A robot's lift plate has an opening through which technicians take out the electronics. In use it must be shut, so that dust from the belt above doesn't fall on them. Positions are from the opening's middle, x across and y to the rear.

- Opening: 316 mm in x, 370 mm in y, corners R20, in 6 mm steel.
- Threads in the plate: M5 at x = ±138, y = ±197. Spacers for a belt guard screw in there.
- A distance sensor with an M12 barrel, 45 mm long and 30 g, stands upright at x = 110, y = -135, held by a nut on each face.
- Room on the plate: x within ±174, y from -285 to 225, and 8 mm high, below the pulleys.
- No load but its own weight and the sensor. One person lifts it out.
- 120 a year.

Nothing presses on this cover, so a flat sheet will do. I laser cut it from 2 mm 5052 aluminium, which needs no coating indoors. It weighs about 0.75 kg, where steel would weigh 2.2. The laser leaves its edges sharp, and a technician lifts it out by them, so its whole outline is broken by 0.3 mm on both faces. The holes are only deburred, so that the spacers and the sensor's nuts keep their full seat.

It measures 336 by 414 mm with R10 corners. That laps the opening by 10 mm at the sides, and leaves 6 mm to the edge of the room there. At front and rear it laps by 22 mm, because the threads lie 12 mm outside the opening and need metal round them.

Four 5.5 mm holes pass the guard spacers' M5 studs. The spacers clamp the sheet, so it needs no screws of its own. A 12.5 mm hole takes the sensor's barrel between its two nuts. With a nut of 3 mm on top, the cover stands 5 mm high.

The part in OpenSCAD (millimetres):

```openscad
/*
Hatch. Shuts the belt's room from below, and keeps its dust off the electronics.

The origin lies on the lift plate's top face, 35 mm ahead of the opening's middle, so y here is the brief's y plus 35.
*/

$fn = 96;

CLEAR_5 = 5.5;  // ISO 273 medium
HEIGHT_SENSOR = [110, -100];
HATCH = [316, 370];
HATCH_Y = 35;
HATCH_T = 2;
EDGE_BREAK = 0.3;  // on the outline, which a hand meets; the holes are only deburred
eps = 0.01;

function grid(x, y, x0 = 0, y0 = 0) = [for (a = [-x, x], b = [-y, y]) [x0 + a, y0 + b]];

module drill(spots, d, depth) {
    for (p = spots)
        translate([p[0], p[1], -eps])
            cylinder(d = d, h = depth + 2 * eps);
}

// Plate w x h about the origin, with corner radius r and both rims chamfered by c.
module pad(w, h, height, r, c) {
    hull()
        for (p = grid(w / 2 - r, h / 2 - r))
            translate(p) {
                cylinder(r = r - c, h = height);
                translate([0, 0, c])
                    cylinder(r = r, h = height - 2 * c);
            }
}

GUARD_SCREWS = grid(HATCH[0] / 2 - 20, HATCH[1] / 2 + 12, 0, HATCH_Y);

difference() {
    translate([0, HATCH_Y, 0])
        pad(HATCH[0] + 20, HATCH[1] + 44, HATCH_T, 10, EDGE_BREAK);
    drill(GUARD_SCREWS, CLEAR_5, HATCH_T);
    drill([HEIGHT_SENSOR], 12.5, HATCH_T);
}
```
